Carry a 1.05 kg NEMA 23 motor, shaft down, over the shaft it drives through a rigid coupling. Datums are the common axis and the top of the upright that supports the part.

The upright's top runs from 20 to 30 mm behind the axis and is 53 mm wide. It has M4 threads 5 mm either side of centre and 4 mm dowels 11.5 mm either side, all 25 mm behind the axis; the dowels stand up 5 mm. Nothing may pass the plane 30 mm behind the axis.

The motor has a 38.1 mm pilot, a 56 mm square flange 5 mm thick and 4.5 mm holes on a 47.14 mm square. Its face must lie 11.5 to 13 mm above the datum for its shaft to fit the coupling, 15 mm in diameter, which rises 4 mm above the datum. Valves stand 29 mm either side. Peak torque 0.4 N m. 600 a year.

The coupling is rigid, so this plate has to put the motor on the shaft's axis. I mill it from 6061, with the pilot bore and the dowel holes located from each other, and anodise it.

It is 12 mm thick, which puts the motor's face within its window and gives the motor's M4 screws a through thread. The 38.1 mm bore goes right through, so the coupling can stand up into it. The plate is 56 mm wide, like the motor, and clears the valves by 1 mm on each side. It runs back 30 mm to cover the upright.

The upright's two screws lie under the motor's flange, so their heads are sunk 4.5 mm. The dowels enter from below in blind holes 6.5 mm deep. They are 23 mm apart, so 0.4 N m loads them with only 17 N.

The model, in OpenSCAD:

```openscad
// Motor plate.

$fn = 96;
eps = 0.01;

// M4 screws
THREAD = 4;
CLEARANCE = 4.5;
COUNTERBORE = 7.5;
SUNK = 4.5;

DOWEL_L = 10;
DOWEL_FREE = 4.03;
LEAD_IN = 0.3;
UPRIGHT_Y = 20;
UPRIGHT_T = 10;
MOTOR_PLATE_W = 56;
MOTOR_PLATE_T = 12;
PLATE_SCREW_X = 5;
PLATE_DOWEL_X = 11.5;
BACK_PLATE_Y = UPRIGHT_Y + UPRIGHT_T;
NEMA_HOLES = 47.14;
NEMA_PILOT = 38.1;

// A through bore with a lead-in at both ends, from z = 0 up.
module seat(d, depth) {
    r = d / 2;
    flared = r + LEAD_IN + eps;
    rotate_extrude()
        polygon([
            [0, -eps],
            [flared, -eps],
            [r, LEAD_IN],
            [r, depth - LEAD_IN],
            [flared, depth + eps],
            [0, depth + eps]
        ]);
}

// A blind hole with a lead-in and a drill point, from z = 0 up.
module dowel_hole(d = DOWEL_FREE, depth = DOWEL_L / 2 + 1.5) {
    r = d / 2;
    rotate_extrude()
        polygon([
            [0, -eps],
            [r + LEAD_IN + eps, -eps],
            [r, LEAD_IN],
            [r, depth],
            [0, depth + r / tan(59)]
        ]);
}

// A through hole, counterbored from the top of the plate.
module clearance_hole() {
    translate([0, 0, -eps])
        cylinder(d = CLEARANCE, h = MOTOR_PLATE_T + 2 * eps);
    translate([0, 0, MOTOR_PLATE_T - SUNK])
        cylinder(d = COUNTERBORE, h = SUNK + eps);
}

module at_plate_points(x) {
    for (s = [-x, x])
        translate([s, UPRIGHT_Y + UPRIGHT_T / 2, 0])
            children();
}

difference() {
    translate([-MOTOR_PLATE_W / 2, -MOTOR_PLATE_W / 2, 0])
        cube([MOTOR_PLATE_W, BACK_PLATE_Y + MOTOR_PLATE_W / 2, MOTOR_PLATE_T]);

    // motor pilot, NEMA 23
    seat(NEMA_PILOT, MOTOR_PLATE_T, $fn = 192);

    // motor screws
    for (i = [-1, 1], j = [-1, 1])
        translate([i * NEMA_HOLES / 2, j * NEMA_HOLES / 2, -eps])
            cylinder(d = THREAD, h = MOTOR_PLATE_T + 2 * eps);

    // dowel holes
    at_plate_points(PLATE_DOWEL_X) dowel_hole();

    // upright screws
    at_plate_points(PLATE_SCREW_X) clearance_hole();
}
```
